At the wrist of a prosthetic hand, this ring is held still by ten teeth of the forearm's coupling, made for slots 2.9 mm wide at the floor with 45° flanks, while the hand turns beneath it in 24 clicks. From the plane of twenty 3 mm balls on a 31.8 mm circle, which it must keep in when the hand is pulled, the hand's 25.96 mm spigot ends at 2.3 mm and the 22 mm head of a nut, whose 20 mm thread passes through this ring, begins at 4.1 mm; six sprung 2 mm balls push up from the spigot at a radius of 11.5 mm with 7.4 N each, and two opposite dogs, 2 mm wide and 13 to 13.9 mm from the axis, rise to 3.3 mm and must be kept from turning; they stand on a sliding ring, 27.8 mm across, which comes up against this one at 1.5 mm. A ball cage leaves 32.8 mm of room, and 32 mm from 4.3 mm up. Leaning on the hand pulls with 2,200 N under one side of the nut; 1,200 a year.

Balls roll on this ring, click in it and pull on it, in a place where sweat gets in. So it is 420 stainless, turned, milled and hardened, with the ball race and the 26 mm bore ground.

A web 1.75 mm thick lies between spigot and nut head, which leaves 0.05 mm for turning. Its underside has 24 conical dimples, 1.5 mm wide, one for every 15°. On their 45° flanks six balls give 6 × 7.4 × 0.0115 = 0.5 N m before friction. About 1 mm of steel stays above each dimple.

The lower outer edge is a hollow of 1.55 mm radius, slightly more than a ball's, and bears on the balls from above. Two 2.5 mm holes take the dogs. The ten slots are 1.6 mm deep and flare at 45°, so the coupling's teeth find their way in. The outside is 32.6 mm and steps to 31.8 mm under the cage's lip.

The part in CadQuery (millimetres):

```python
"""Crown. Z points up, toward the forearm, and the plane of the twenty balls lies at Z = 20.5."""

import math
import cadquery as cq


def cos(degrees):
    return math.cos(math.radians(degrees))


def sin(degrees):
    return math.sin(math.radians(degrees))


def tan(degrees):
    return math.tan(math.radians(degrees))


def polar(radius, degrees):
    return (radius * cos(degrees), radius * sin(degrees))


RUN = 0.04
HUB_THREAD_D, HUB_THREAD_END = 20, 22.8
WRIST_SPIGOT_D = 26
BALL_Z = 20.5
CROWN_Z = (24.6, 26.2)
BALL_D = 3
BALL_ORBIT = 15.9
CLICKS = 24
END_PLAY = 0.05
CLICK = 360 / CLICKS
NOSE_D = 27.8
NOSE_Z = 22
RING_DOG_Z = 23.8
DOG_HOLES = [polar(13.5, a) for a in (90, 270)]
DOG_HOLE_D = 2.5
DIMPLE_ORBIT = 11.5
DIMPLE_D = 1.5
DIMPLE_Z = HUB_THREAD_END + END_PLAY  # the crown's inner face
RACE_D = 2 * BALL_ORBIT - BALL_D - RUN
RACE_R = 1.55
CROWN_RACE = [(RACE_D / 2 + RACE_R * (1 - cos(a)), BALL_Z + RACE_R * sin(a)) for a in (60, 74, 88)]  # the balls bear here when the hand is pulled
CROWN_TEETH, CROWN_SLOT, CROWN_FLANK = 10, 2.9, 45
CROWN_HOLES, CROWN_HOLE = [polar(13.5, a) for a in (0, 108, 180, 288)], (1.2, 1)
EDGE = 0.2

floor, top = CROWN_Z
bottom = CROWN_RACE[0][1]
flange_r, rim_r = 32.6 / 2, 31.8 / 2
nose_r, spigot_r = (NOSE_D + 0.4) / 2, WRIST_SPIGOT_D / 2
thread_r, mouth_r = (HUB_THREAD_D + 0.1) / 2, 22.6 / 2

# The half section, up the outside and down the bore, its square outer edges broken
crown = (
    cq.Workplane("XZ")
    .moveTo(*CROWN_RACE[0])
    .threePointArc(CROWN_RACE[1], CROWN_RACE[2])
    .lineTo(flange_r, CROWN_RACE[2][1])
    .lineTo(flange_r, 24.5)
    .lineTo(rim_r, 24.5)
    .lineTo(rim_r, top - EDGE)
    .lineTo(rim_r - EDGE, top)
    .lineTo(mouth_r + EDGE, top)
    .lineTo(mouth_r, top - EDGE)
    .lineTo(mouth_r, floor)
    .lineTo(thread_r + EDGE, floor)
    .lineTo(thread_r, floor - EDGE)
    .lineTo(thread_r, DIMPLE_Z + EDGE)
    .lineTo(thread_r + EDGE, DIMPLE_Z)
    .lineTo(spigot_r, DIMPLE_Z)
    .lineTo(spigot_r, NOSE_Z + EDGE)
    .lineTo(spigot_r + EDGE, NOSE_Z)
    .lineTo(nose_r, NOSE_Z)
    .lineTo(nose_r, bottom)
    .close()
    .revolve(360, (0, 0, 0), (0, 1, 0))
)

spread = (top - floor) * tan(CROWN_FLANK)
slot = (
    cq.Workplane("YZ", origin=(9, 0, 0))
    .polyline([
        (-CROWN_SLOT / 2, floor),
        (CROWN_SLOT / 2, floor),
        (CROWN_SLOT / 2 + spread, top),
        (-CROWN_SLOT / 2 - spread, top),
    ])
    .close()
    .extrude(9)
)
for k in range(CROWN_TEETH):
    crown = crown.cut(slot.rotate((0, 0, 0), (0, 0, 1), k * 360 / CROWN_TEETH))

crown_holes = (
    cq.Workplane("XY", origin=(0, 0, floor))
    .pushPoints(CROWN_HOLES)
    .circle(CROWN_HOLE[0] / 2)
    .extrude(-CROWN_HOLE[1])
)
dog_holes = (
    cq.Workplane("XY", origin=(0, 0, bottom))
    .pushPoints(DOG_HOLES)
    .circle(DOG_HOLE_D / 2)
    .extrude(RING_DOG_Z + 0.2 - bottom)
)
dimple = cq.Solid.makeCone(DIMPLE_D / 2, 0, DIMPLE_D / 2)
dimples = (
    cq.Workplane("XY", origin=(0, 0, DIMPLE_Z))
    .polarArray(DIMPLE_ORBIT, CLICK / 2, 360, CLICKS)
    .eachpoint(lambda place: dimple.moved(place), True)
)

result = crown.cut(crown_holes).cut(dog_holes).cut(dimples)
```
